A hinged frame under a robot vacuum holds its two rollers up, and the owner opens it by hand, often weekly, to clear hair. This latch holds one rear corner of the frame. It mounts on a square peg, 5.2 mm across and 5.6 mm long, with a 1.7 mm cored hole; from the peg's centre, the frame's ledge has its underside 18.9 mm below and its rear edge 11.8 mm behind, and is 8 mm wide, starting 1.2 mm out from the peg's root. The floor is 25 mm below the peg, and the opening in the machine's underside ends 24 mm behind it. Rollers and frame weigh about 2 N; allow 10 N for a knock. 500,000 a year.

Weekly opening calls for a spring that doesn't tire, and acetal lets the spring, hook and finger grip be one moulding.

A square pocket fits over the peg, so one 2.2 mm screw holds the latch without letting it turn. From there the body runs back and bends down into an arm 2 mm thick, 6.4 mm wide and about 22 mm long. A tooth at its foot reaches 1.2 mm under the frame's ledge.

To free the ledge the tooth moves 1.2 mm. The run from the body to the arm, 2.2 mm thick and about 9 mm long, bends too and gives about half of that. The strain at the arm's root is then 3 × 2 × 0.6 / (2 × 22²) = 0.4 %, modest for acetal, and the force is about 2 N, easy for a finger. In a 10 N knock the load hangs about 3 mm off the arm's centre and bends it to some 7 MPa. The run is stressed more where it leaves the body, 6.6 mm from the load: 6 × 10 × 6.6 / (6.4 × 2.2²) = 13 MPa, still little for acetal.

The tooth's lower face slopes, so the frame pushes it aside when closed. A lip behind it gives the finger a hold and stays 2.6 mm above the floor. The profile draws straight out of the mould.

CAD program (FreeCAD, mm):

```python
"""Frame latch. Sketched with x toward the machine's rear and y up from the floor, and extruded along z, the peg's axis.
The peg's centre is at LATCH_AT and its root at z = 93.8. The arm bends back from its top."""

import math
import FreeCAD as App
import Part
from FreeCAD import Vector

DRAFT = 0.6
SMALL_CLEAR = 2.5
LATCH_X = (95, 103)
LATCH_AT = (40, 25)
LATCH_Y = 53
LATCH_T = 2
CATCH_Z = 6.1


def outline(points, z, inset=0):
    """A closed wire at height z, its counterclockwise points moved in by inset; a third number rounds that corner."""
    corners = [Vector(p[0], p[1], z) for p in points]
    ends = []
    arcs = []
    for i, corner in enumerate(corners):
        u = (corner - corners[i - 1]).normalize()
        v = (corners (i + 1) if False else corners[(i + 1) % len(corners)]) - corner
        v.normalize()
        n = Vector(-u.y, u.x, 0)
        m = Vector(-v.y, v.x, 0)
        tip = corner + (n + m) * (inset / (1 + n.dot(m)))
        r = points[i][2] if len(points[i]) > 2 else 0
        if r:
            side = 1 if u.cross(v).z > 0 else -1
            r -= side * inset
            t = r * math.tan(u.getAngle(v) / 2)
            start, end = tip - u * t, tip + v * t
            centre = start + n * (side * r)
            middle = centre + (tip - centre).normalize() * r
            arcs.append(Part.Arc(start, middle, end).toShape())
            ends.append((start, end))
        else:
            arcs.append(None)
            ends.append((tip, tip))
    edges = []
    for i, arc in enumerate(arcs):
        if arc:
            edges.append(arc)
        edges.append(Part.LineSegment(ends[i][1], ends[(i + 1) % len(ends)][0]).toShape())
    return Part.Wire(edges)


def plate(points, z0, z1, lean=DRAFT):
    """The outline carried from z0 to z1, its sides leaning in on the way."""
    inset = abs(z1 - z0) * math.tan(math.radians(lean))
    return Part.makeLoft([outline(points, z0), outline(points, z1, inset)], True, True)


def block(x0, x1, y0, y1, z0, z1, r=0, lean=DRAFT):
    return plate([(x0, y0, r), (x1, y0, r), (x1, y1, r), (x0, y1, r)], z0, z1, lean)


def pad(at, w, l, z0, z1, r=0, lean=DRAFT):
    return block(at[0] - w / 2, at[0] + w / 2, at[1] - l / 2, at[1] + l / 2, z0, z1, r, lean)


def bore(at, d, z0, z1):
    return Part.makeCylinder(d / 2, z1 - z0, Vector(*at, z0))


y, z = LATCH_AT
arm = LATCH_Y + LATCH_T
latch = plate([(y - 4.6, z - 4.6, 1), (y + 4.6, z - 4.6, 1), (y + 4.6, 28.2), (LATCH_Y, 28.2, 1), (LATCH_Y, CATCH_Z - 0.05), (LATCH_Y - 2.4, CATCH_Z - 0.05), (LATCH_Y - 2.4, CATCH_Z - 0.8),
               (LATCH_Y - 0.4, 2.6), (58, 2.6), (58, 4.4), (arm, 4.4), (arm, 30.4, 2), (y - 4.6, 30.4, 1)], LATCH_X[1] - 1.6, LATCH_X[0])
latch = latch.cut(pad(LATCH_AT, 5.3, 5.3, LATCH_X[0], LATCH_X[1] - 3.6))
latch = latch.cut(bore(LATCH_AT, SMALL_CLEAR, *LATCH_X))

result = latch
Part.show(result)
```
